A research drone needs a two-bladed, fixed-pitch rotor that turns anticlockwise seen from above and lifts 2.5 N at 2,800 rpm, with about 0.10 N m to drive it. It sits on a gear wheel with a pilot of 9.96 mm diameter, 1 mm high, and two M3 threads 25 mm apart; a 4.5 mm spindle head stands up through its middle. Heights count from the seat. Under the turning blades, a pinion reaches up to -3 out to a radius of 31.5 mm, and the motor mount up to -13.5 out to 57 mm. The next rotor, of the same size, has its axis 325 mm away, and 20 mm must stay free between the discs. Imbalance must end below 1 g mm, because the arm is slender. Four a year, flown indoors among students.

A larger disc takes less power, and the neighbour allows up to 305 mm. I take 300 mm.

- **Centre:** a flat strap, 17.4 x 3 mm, runs out to a radius of 24 mm.
- **Blades:** they drop below the strap only gradually, so they pass over the pinion, and clear the mount by about 5 mm. The chord is about 29 mm at a radius of 60 and 19 near the tip, and the pitch falls from about 20 to 14 degrees. They are thin cambered plates, 1.6 mm thick easing to 1 mm.
- **Seat:** a pocket of 10 mm, 1.2 deep, centres the rotor on the pilot. A 5.2 mm eye clears the spindle's head.

Sintered PA12 gives the twisted shape without a mould, and bends where a stiffer blade would shatter. It still cuts: at 2,800 rpm the 1 mm thick tip runs at 44 m/s, enough to open skin or injure an eye. So nobody comes within reach while the rotor can turn, and everyone in the room wears safety glasses. The pocket comes out small, so it is bored to size. The rotor is then balanced on that pocket by sanding the heavy blade.

CAD program (CadQuery, mm):

```python
"""Anticlockwise rotor."""

import cadquery as cq

M3_CLEAR = 3.2
ROTOR_POCKET = 10
PILOT_H = 1
POCKET_DEPTH = PILOT_H + 0.2
ROTOR_HOLES = 25
STRAP_W, STRAP_T, STRAP_END, ROTOR_EYE = 17.4, 3, 24, 5.2
BLADE = [  # radius, leading edge y and z, trailing edge y and z, camber, thickness; z from the strap's top
    (STRAP_END, STRAP_W / 2, 0, -STRAP_W / 2, 0, 0, STRAP_T),
    (30, 8.7, 0, -9, -0.3, 0.2, 3),
    (36, 8.7, -0.2, -11.2, -3, 0.9, 2.9),
    (42, 8.7, -0.6, -15.5, -7.8, 1.9, 2.4),
    (48, 8.7, -0.9, -18.8, -10.8, 2.6, 1.9),
    (54, 8.7, -1, -19, -11, 2.7, 1.7),
    (60, 8.7, -1.1, -18.5, -10.7, 2.6, 1.6),
    (144, 8.2, -2, -10.5, -6.5, 1.5, 1),
    (147, 7.6, -2, -10.1, -6.3, 1.4, 1),
    (149, 6.2, -2, -9.5, -6.1, 1.2, 1),
    (150, 4.5, -2, -8.5, -5.8, 0.9, 1)]


def blade_section(x, lead_y, lead_z, trail_y, trail_z, camber, thick):
    """A cambered plate with round edges, thinner toward its trailing edge where it is cambered."""
    thin = thick - (thick - 0.9) * min(camber, 1)
    lead = cq.Vector(x, lead_y - thick / 2, lead_z - thick / 2)
    trail = cq.Vector(x, trail_y + thin / 2, trail_z - thin / 2)
    chord = (trail - lead).normalized()
    normal = cq.Vector(0, chord.z, -chord.y)
    line = [(lead + (trail - lead) * s + normal * (camber * 4 * s * (1 - s)), (thick + (thin - thick) * s * s) / 2) for s in (0, 0.25, 0.5, 0.75, 1)]
    upper, lower = [p + normal * t for p, t in line], [p - normal * t for p, t in line]
    return cq.Wire.assembleEdges([
        cq.Edge.makeSpline(upper),
        cq.Edge.makeThreePointArc(upper[-1], trail + chord * (thin / 2), lower[-1]),
        cq.Edge.makeSpline(lower[::-1]),
        cq.Edge.makeThreePointArc(lower[0], lead - chord * (thick / 2), upper[0]),
    ])


def make_anticlockwise_rotor():
    """Origin: on the underside of its strap."""
    sections = [blade_section(*row).moved(cq.Location((0, 0, STRAP_T))) for row in BLADE]
    blade = (
        cq.Workplane(obj=cq.Solid.makeLoft(sections[:7]))
        .union(cq.Workplane(obj=cq.Solid.makeLoft(sections[6:8])))
        .union(cq.Workplane(obj=cq.Solid.makeLoft(sections[7:])))
    )
    pocket = (
        cq.Workplane("XZ")
        .polyline([
            (0, 0),
            (ROTOR_POCKET / 2 + 0.3, 0),
            (ROTOR_POCKET / 2, 0.3),
            (ROTOR_POCKET / 2, POCKET_DEPTH),
            (0, POCKET_DEPTH),
        ])
        .close()
        .revolve(360, (0, 0), (0, 1))
    )
    return (
        cq.Workplane("YZ", origin=(0, 0, STRAP_T / 2))
        .slot2D(STRAP_W, STRAP_T)
        .extrude(STRAP_END, both=True)
        .union(blade)
        .union(blade.rotate((0, 0, 0), (0, 0, 1), 180))
        .cut(pocket)
        .copyWorkplane(cq.Workplane("XY"))
        .pushPoints([(0, 0)])
        .circle(ROTOR_EYE / 2)
        .cutThruAll()
        .pushPoints([(-ROTOR_HOLES / 2, 0), (ROTOR_HOLES / 2, 0)])
        .circle(M3_CLEAR / 2)
        .cutThruAll()
    )


result = make_anticlockwise_rotor()
```
